The AUV's mast ends in a head with satellite and radio antennas and a strobe. I need the cover over it, 12 a year.

The datum is the level at which the mast's strut ends. From it rises a plate with round ends, 115.7 × 39.7 mm and 4 high, over which the cover fits. The antenna board on top is 104 × 34 mm, and its tallest part, the strobe, reaches 24 mm above that level. We turn the head upside down and fill it solid with clear potting resin, so at 200 m there is no air inside to be crushed.

The strobe must be seen from all sides at night, and the radios must work through the cover. When the hull's tail skin comes off, its opening of 127 × 50 mm, with round ends, has to pass over this part.

Light and radio both have to get out, which rules out metal and paint. At twelve a year a mould doesn't pay, so the cap is printed in clear resin with a smoke tint.

It is a plain cup with round ends. The inside, 116 × 40 mm, leaves 0.15 mm round the mast's plate, a close fit that helps to hold the potting in. Its depth of 26 mm gives 2 mm of resin over the strobe.

The solid filling backs the wall against the sea, so 3 mm at the sides and 4 on top only have to survive handling. That makes the outside 122 × 46 mm, and the tail skin's opening passes with 2.5 mm at each end and 2 at each side. The top edge is rounded to 7 mm so that lines slip off; the wall there still measures 2 mm at its thinnest.

The model, in CadQuery:

```python
"""Mast cap. Clear with a smoke tint, so that the strobe flashes through it all round."""

import cadquery as cq

CAP_SIZE = (122, 46, 30)
CAP_WALL = 3
CAP_ROOM = (CAP_SIZE[0] - 2 * CAP_WALL, CAP_SIZE[1] - 2 * CAP_WALL, CAP_SIZE[2] - CAP_WALL - 1)

room = cq.Workplane("XY").slot2D(CAP_ROOM[0], CAP_ROOM[1]).extrude(CAP_ROOM[2])

cap = (
    cq.Workplane("XY")
    .slot2D(CAP_SIZE[0], CAP_SIZE[1])
    .extrude(CAP_SIZE[2])
    .faces(">Z")
    .edges()
    .fillet(7)
    .cut(room)
)

result = cap
```
